Two metal hooks reach over the shoulders of someone wearing a powered exoskeleton, and each needs something soft where it lies against the clothing. The place for it is the underside of a flat straight, 25 mm wide and 64 mm long from bend to bend. The suit's own legs carry its weight, so the contact is light, but it rubs with every step and gets damp with sweat. Unworn, the suit hangs on a stand by these two hooks, with all its 17.5 kg. Plan for 80 pieces a year.

The contact with the shoulder is light, so a thin strip of foam is enough: 4 mm thick, laser-cut from sheet and glued on. That needs no tool, and a worn pad is cheap to replace.

The stand asks more of it than the shoulder does. Half the suit's weight is 86 N, or about 65 kPa over the whole pad, and soft foam would stay flat after that. So the foam is a firm closed-cell polyethylene of about 100 kg/m³, which doesn't soak up sweat either. PVC foam and neoprene are ruled out, since they give off hydrogen chloride under the laser. Common glues hardly hold on polyethylene, so the sheet is bought with a self-adhesive back made for this foam, and the hook is degreased before the pad goes on. The stand should bear on the pad's whole length, because a thin bar would still dent it.

At 23 mm wide it stays 1 mm inside each edge of the hook, where clothing would otherwise catch it and peel it off. At 58 mm long it leaves 6 mm of the straight free in all, so it never has to follow a bend, where the glue would be under constant pull. The corners have a radius of 4 mm, since square ones would peel first. The outline is symmetrical, so one piece serves both shoulders.

The part in CadQuery (millimetres):

```python
"""Hook pad."""

import cadquery as cq

HOOK_W = 25
PAD_T, PAD_L = 4, 58

result = (
    cq.Workplane("XY")
    .center(0, PAD_L / 2)
    .rect(HOOK_W - 2, PAD_L)
    .extrude(PAD_T)
    .edges("|Z")
    .fillet(4)
)
```
